The battery slides out through the rear wall of a cart's hull, and this door closes the opening against watering spray. One person opens it with a hand tool at each battery change.

Zero is the middle of the hull's lower edge. The opening is 202 wide, from 3.5 to 159 up. Four posts with M4 threads stand 15 out from the wall, at x = ±120, 26 up, and x = ±50, 167 up. A foam frame on the wall is 264 wide outside, 6 thick, with side strips 7.5 wide; its lower strip covers −4 to 3.5 and its upper one 172 to 180.5. It seals best squeezed to 4.

Neighbours: a switch key sweeps to x = 137 on one side, a locknut reaches 135 on the other, and a sensor housing starts 183 up. The door carries no load. Thirty a year.

The door must press evenly on a soft frame while its screws pull on hard posts. A shallow pan does that. The screws seat its face on the posts, and the rim's depth alone sets the squeeze: the outer face is 15 + 2 = 17 from the wall, the pan is 13 deep, so the rim stops 4 off the wall. Overtightening cannot crush the foam.

I fold it from 2 mm 5052, short sides first, and TIG weld the corners shut so that spray cannot enter there. At 264 x 178 the rim lands on the foam all round. It leaves 3 to the locknut, 5 to the switch key and 5 to the housing above.

Four 4.5 holes match the posts. The folded rim stiffens the sheet, so four screws suffice. A hand grips the rim's cut edges at each battery change, and left sharp they could cut it. I have both edges of the rim broken by 0.3 before coating, which leaves 1.4 of the sheet's 2 flat on the foam. Powder coat finishes it.

The part in OpenSCAD (millimetres):

```openscad
// Battery door.
//
// Zero is the middle of the outer face, 89 above the hull's lower edge; y points up and z toward the wall.

$fn = 96;

SHEET = 2;
HULL_Z = 105;
CLEAR_M4 = 4.5;
DOOR_H = 178;
BATTERY_DOOR_X = 132;
BATTERY_DOOR_GAP = 15;  // at the rear
RIM_GAP = 4;
DOOR_SCREWS = [[-120, 131], [120, 131], [-50, 272], [50, 272]];  // x, and height above the ground; the hull's lower edge is at HULL_Z
eps = 0.01;

// Holes up from z = 0.
module holes(spots, d, depth) {
    for (p = spots)
        translate([p[0], p[1], -eps])
            cylinder(d = d, h = depth + 2 * eps);
}

// A square bend along x, inside radius t, from the sheet's edge at y = 0.
module fold(w, t) {
    lap = t / 2;  // into the sheet and the leg
    step = 360 / $fn;
    rotate([90, 0, 90])
        linear_extrude(w, center = true)
            polygon([
                [-lap, 0],
                for (a = [-90 : step : 0]) [2 * t * cos(a), 2 * t + 2 * t * sin(a)],
                [2 * t, 2 * t + lap],
                [t, 2 * t + lap],
                for (a = [0 : -step : -90]) [t * cos(a), 2 * t + t * sin(a)],
                [-lap, t]
            ]);
}

// A bend and its square leg; spread widens the leg past the bend.
module flange(w, t, length, spread) {
    fold(w, t);
    translate([0, 2 * t, 2 * t])
        rotate([90, 0, 0])
            linear_extrude(t)
                polygon([
                    [-w / 2, 0],
                    [w / 2, 0],
                    [w / 2 + spread, t],
                    [w / 2 + spread, length],
                    [-w / 2 - spread, length],
                    [-w / 2 - spread, t]
                ]);
}

// A sheet with its four edges folded up, and the corners closed for welding.
module pan(width, length, height, t) {
    x = width / 2 - 2 * t;
    y = length / 2 - 2 * t;
    leg = height - 2 * t;

    translate([-x, -y, 0])
        cube([2 * x, 2 * y, t]);
    for (turn = [0, 180]) {
        rotate(turn)
            translate([0, y, 0])
                flange(2 * (x - 1), t, leg, spread = 2 * t + 1);
        rotate(turn - 90)
            translate([0, x, 0])
                flange(2 * (y - 1), t, leg, spread = t + 0.7);
    }
}

difference() {
    pan(2 * BATTERY_DOOR_X, DOOR_H, BATTERY_DOOR_GAP + SHEET - RIM_GAP, SHEET);  // the rim's cut edges are broken by 0.3 before coating; the solid leaves that out
    translate([0, -HULL_Z - DOOR_H / 2, 0])
        holes(DOOR_SCREWS, CLEAR_M4, SHEET);
}
```
